The arm carries a dispenser's outlet tube out to the vessel. Reach is from the pump's axis, height from the bottle's rim.

- Housing: face at reach 26.5, 25 mm wide, heights 12.5 to 48.3. Upturned hook: seat at 43.3, lip at reach 28.5 to 30.3. A T-shaped lug, neck 18 mm wide, head 20.6 mm wide at reach 28.5 to 30.3, lies at 13.5 to 15.7.
- Valve inside: barrel 14 mm across at reach 57.5, top at 42.5. Its wings, 16 mm wide, end at reach 71, heights 25 to 33, and push forward with 25 N. Its keepers, 20.4 mm across at reach 36 to 39, underside at 20, end the arm's lift at 3.5 mm.
- Lever above the barrel, snapped onto the valve's stem and pulled off by hand with 15 N: underside at 48.7; click teeth 12.4 mm across, down to 42.8; two 25° stop lugs out to radius 8, down to 46.9; 90° of turn.
- Tube: 3.2 mm, threaded in afterwards; leaves the valve at height 37 and points down at reach 136.
- Cap: thread 7.5 x 1.5, seat at 11, rim at 18.

It comes off without tools. 8 N downward at the tip; acid splashes; steam. 20,000 a year.

So many fittings on one long part suit moulding, and PP takes the snaps, the splashes and the steam. Two halves form the flanks and the cap's thread; slides form the hollow inside.

The arm is an arched shell with 2 mm walls, open below, that tapers from 25 mm wide at the housing to 9 mm at the tip. A lip hangs in the housing's hook, and small noses click under the lug, so the arm goes on with a short slide down. To leave the hook it must rise 3.5 mm, and the lever is in the way after 0.3 mm. So the lever is pulled off first; the arm then lifts and comes away forward with the valve.

Ribs across the room stand in front of the valve's wings and take their 25 N. A round pad lies just under the lever, which the valve's stem carries; its 11.8 mm hole has four notches for the clicks, and two grooves end the quarter turn.

Toward the tip the top is slotted just under 4 mm wide, so that the bent tube can be threaded in. That slot makes the weakest section: 8 N × 30 mm over roughly 30 mm³ is about 8 MPa, to be confirmed by a load test.

CAD program (CadQuery, mm):

```python
"""Spout arm. It slides down onto the housing and clicks under its lug. Lifted once the lever is off, it stays on the valve, and both come off together."""

from math import cos, radians, sin, tan
import cadquery as cq

WALL = 2
SEAM = 0.2
DRAFT = 1
PLAY = 0.2
LIGHT = 0.15
MOUNT, ARM_LOW, ARM_TOP, ARM_HALF = 26.5, 12.5, 48.3, 12.6
HOOK_BACK = MOUNT + 2
HOOK_T = 1.8
HOOK_SEAT = 43.3
LUG_X = 9
LUG_LOW = 13.5
LEDGE_TO = 39
LEDGE_TOP = 16.5
CLICK = 0.4
PLUG_AT = 57.5
STEM_D = 8.5
PAD_HOLE = 11.8
PAWL_LOW = 42.8
DETENT = 0.3
DETENT_FLANK = 40
PAD_D = 19
PAD_TOP = 48.4
LEVER_TURN = 90
LUG_OUT = 8
LUG_H = 1.8
LUG_ARC = 25
LUGS = (135, 315)
WING_AT = 69
BEND_AT, BEND_H, BEND_R, THROAT_R, ARM_LEAN = 119.5, 24.5, 16.5, 13, 0.6
TIP_AT = BEND_AT + BEND_R
ARM_ROWS = [(26, ARM_HALF, ARM_TOP), (44.5, 12.4, 48), (63, 11.4, 47.4), (82, 9.4, 46.5), (101, 7, 45.5), (BEND_AT, 5.4, 44.3)]
BEND_ROWS = [(0, 5.4, 19.8), (30, 4.9, 19.9), (60, 4.6, 20.2), (90, 4.5, 20.4)]
ARCH = [(67, ARM_LOW), (83, 30.5), (106, BEND_H + THROAT_R)]
RIBS, RIB_FROM, RIB_PITCH, RIB_LOW, RIB_TOP = 12, 29.5, 3.1, 14.5, 34.5
BAFFLES, BAFFLE_T = [(WING_AT + WALL + 0.1, 4, 22.5), (75.5, 2.3, 27.2)], 1.6  # two pairs of ribs across the room: reach, half gap, foot
CHANNEL_FROM, ROOM_TO, COLLAR_D, COLLAR_LOW = 99.5, 112, 11, 19
CHANNEL_FLOOR, FUNNEL_LOW = 14.3, 21  # the floor leaves the tube slack for the arm's lift
TUBE_D = 3.2
NIPPLE_D = 7.5
NIPPLE_LOW = 11
SIDE = cq.Plane(origin=(0, 0, 0), xDir=(0, -1, 0), normal=(-1, 0, 0))  # sketches in (reach, height)


def upright(reach=0):
    """Sketch plane (radius, height) about an upright axis."""
    return cq.Plane(origin=(0, -reach, 0), xDir=(1, 0, 0), normal=(0, -1, 0))


def level(height=0):
    """Sketch plane (radius, reach) about an axis along the spout."""
    return cq.Plane(origin=(0, 0, height), xDir=(1, 0, 0), normal=(0, 0, -1))


def bend(angle=0):
    """Sketch plane (width, radius) at an angle round the spout's bend."""
    a = radians(angle)
    return cq.Plane(origin=(0, -BEND_AT, BEND_H), xDir=(1, 0, 0), normal=(0, -cos(a), -sin(a)))


def spin(*corners, on):
    """Revolves a half section."""
    return cq.Workplane(on).polyline(corners).close().revolve(360, (0, 0, 0), (0, 1, 0))


def rod(d, start, end, on, end_d):
    """A round boss or hole, drafted to its end diameter."""
    return spin((0, start), (d / 2, start), (end_d / 2, end), (0, end), on=on)


def arch(plane, half, top, low, lean=0):
    """A section with a round top and straight sides that lean out by an angle."""
    foot = half + (top - half - low) * tan(radians(lean))
    return (
        cq.Workplane(plane)
        .moveTo(half, top - half)
        .threePointArc((0, top), (-half, top - half))
        .lineTo(-foot, low)
        .lineTo(foot, low)
        .close()
        .val()
    )


def arm_body(inset):
    """The arm's outer form before its underside is cut, or the room at an inset from it."""
    rows = [arch(upright(reach), half - inset, top - inset, 0, ARM_LEAN) for reach, half, top in ARM_ROWS]
    body = cq.Workplane(obj=cq.Solid.makeLoft(rows))
    if inset:
        end, slope = ROOM_TO + WALL - inset, tan(radians(DRAFT))
        keep = (
            cq.Workplane(SIDE)
            .polyline([(0, -1), (end + slope, -1), (end - 60 * slope, 60), (0, 60)])
            .close()
            .extrude(30, both=True)
        )
    else:
        rows = [arch(bend(angle), half, r, THROAT_R - 3, ARM_LEAN) for angle, half, r in BEND_ROWS]
        body = body.union(cq.Workplane(obj=cq.Solid.makeLoft(rows)))
        keep = cq.Workplane(upright(MOUNT + SEAM)).rect(200, 200).extrude(200)
    return body.intersect(keep)


def channel():
    """The open channel in the arm's bend, through which the discharge tube is threaded."""
    half, front, floor = (TUBE_D + PLAY) / 2, BEND_AT + CHANNEL_FLOOR, BEND_H + CHANNEL_FLOOR
    below = (
        cq.Workplane(SIDE)
        .moveTo(0, 0)
        .lineTo(front, 0)
        .lineTo(front, BEND_H)
        .tangentArcPoint((BEND_AT, floor), relative=False)
        .lineTo(0, floor)
        .close()
        .extrude(TUBE_D, both=True)
    )
    return (
        cq.Workplane(upright(CHANNEL_FROM))
        .polyline([(-half, BEND_H), (half, BEND_H), (half + 0.3, BEND_H + 25), (-half - 0.3, BEND_H + 25)])
        .close()
        .extrude(45)
        .cut(below)
    )


pad, tip, lip, tube, grip = upright(PLUG_AT), upright(TIP_AT), LUG_X + 0.1, TUBE_D / 2, (TUBE_D - LIGHT) / 2
click = [(lip + 0.5, ARM_LOW - 1), (lip + 0.5, ARM_LOW - 0.4), (LUG_X - CLICK, LUG_LOW - CLICK), (lip, LUG_LOW + 0.1)]

underside = (
    cq.Workplane(SIDE)
    .moveTo(BEND_AT + THROAT_R, BEND_H)
    .lineTo(BEND_AT + THROAT_R, -1)
    .lineTo(20, -1)
    .lineTo(20, ARM_LOW)
    .lineTo(*ARCH[0])
    .threePointArc(ARCH[1], ARCH[2])
    .lineTo(BEND_AT, BEND_H + THROAT_R)
    .tangentArcPoint((BEND_AT + THROAT_R, BEND_H), relative=False)
    .close()
    .extrude(15, both=True, taper=-DRAFT)
)
arm = arm_body(0).cut(underside)

collar = spin((0, COLLAR_LOW), (COLLAR_D / 2, COLLAR_LOW), (COLLAR_D / 2, BEND_H + 0.2), (0, BEND_H + 0.6), on=tip)
arm = arm.union(collar.edges("%CIRCLE").fillet(0.5))
arm = arm.union(
    spin((0, NIPPLE_LOW), (NIPPLE_D / 2 - 0.4, NIPPLE_LOW), (NIPPLE_D / 2, NIPPLE_LOW + 0.4), (NIPPLE_D / 2, COLLAR_LOW), (0, COLLAR_LOW), on=tip)
)
arm = arm.union(rod(PAD_D + 0.4, 39, PAD_TOP, pad, PAD_D - 0.6))

for k in range(RIBS):  # grip
    reach, share = RIB_FROM + k * RIB_PITCH, k / (RIBS - 1)
    top, half = RIB_TOP - 7 * share - 9 * share ** 3, ARM_HALF + 0.15 - 0.3 * share - share ** 2
    rib = (
        cq.Workplane("YZ", origin=(half - 0.5, 0, 0))
        .center(-reach, (top + RIB_LOW) / 2)
        .slot2D(top - RIB_LOW, 2.7, 90)
        .extrude(1.1, taper=35)
    )
    arm = arm.union(rib).union(rib.mirror("YZ"))

# the room, less ribs that hold the valve's wings and guide the tube, a lip for the housing's hook, and lips and ledges round its lug
room = arm_body(WALL)
for reach, gap, foot in BAFFLES:
    room = room.cut(
        cq.Workplane(level(ARM_TOP))
        .pushPoints([(gap - 0.2, reach - 0.1), (0.2 - gap - ARM_HALF, reach - 0.1)])
        .rect(ARM_HALF, BAFFLE_T + 0.1, centered=False)
        .extrude(ARM_TOP - foot, taper=0.5)
    )
room = room.cut(
    cq.Workplane(SIDE)
    .polyline([(MOUNT, HOOK_SEAT), (HOOK_BACK, HOOK_SEAT), (HOOK_BACK, ARM_TOP), (MOUNT, ARM_TOP)])
    .close()
    .extrude(ARM_HALF, both=True)
)
for side in (-1, 1):
    for start, end, edge in ((MOUNT, HOOK_BACK, click), (HOOK_BACK + HOOK_T + 0.1, LEDGE_TO, [(lip, ARM_LOW - 1)])):
        corners = [*edge, (lip, LEDGE_TOP), (ARM_HALF, LEDGE_TOP), (ARM_HALF, ARM_LOW - 1)]
        room = room.cut(
            cq.Workplane(upright(start))
            .polyline([(side * x, h) for x, h in corners])
            .close()
            .extrude(end - start)
        )
arm = arm.cut(room).cut(channel())

arm = arm.cut(
    spin((0, NIPPLE_LOW), (tube + 0.1, NIPPLE_LOW), (grip, FUNNEL_LOW - 3), (grip, FUNNEL_LOW), (tube + 0.05, BEND_H), (0, BEND_H), on=tip)
)
arm = arm.union(rod(PAD_HOLE + 3.2, PAWL_LOW, PAD_TOP - 2, pad, PAD_HOLE + 3.4))  # a collar under the pad, notched for the lever's click teeth
arm = arm.cut(rod(PAD_HOLE, PAWL_LOW, PAD_TOP, pad, PAD_HOLE + 0.2))

depth = DETENT + 2 * PLAY
half = depth / tan(radians(DETENT_FLANK))
notch_r = PAD_HOLE / 2 + DETENT + 0.05
notch = (
    cq.Workplane("XY", origin=(0, -PLUG_AT, PAWL_LOW))
    .polyline([(notch_r, 0), (notch_r - depth, half), (notch_r - depth, -half)])
    .close()
    .extrude(PAD_TOP - PAWL_LOW, taper=-DRAFT / 2)
)
for angle in (0, 90, 180, 270):
    arm = arm.cut(notch.rotate((0, -PLUG_AT, 0), (0, -PLUG_AT, 1), angle))

# grooves that end the lever's quarter turn
groove = (
    cq.Workplane("XZ", origin=(0, -PLUG_AT, PAD_TOP))
    .polyline([(STEM_D / 2, -LUG_H), (LUG_OUT + 0.3, -LUG_H), (LUG_OUT + 0.3, 0), (STEM_D / 2, 0)])
    .close()
    .revolve(LUG_ARC + LEVER_TURN, (0, 0, 0), (0, 1, 0))
)
for angle in LUGS:
    arm = arm.cut(groove.rotate((0, -PLUG_AT, 0), (0, -PLUG_AT, 1), angle - LEVER_TURN))

result = arm
```
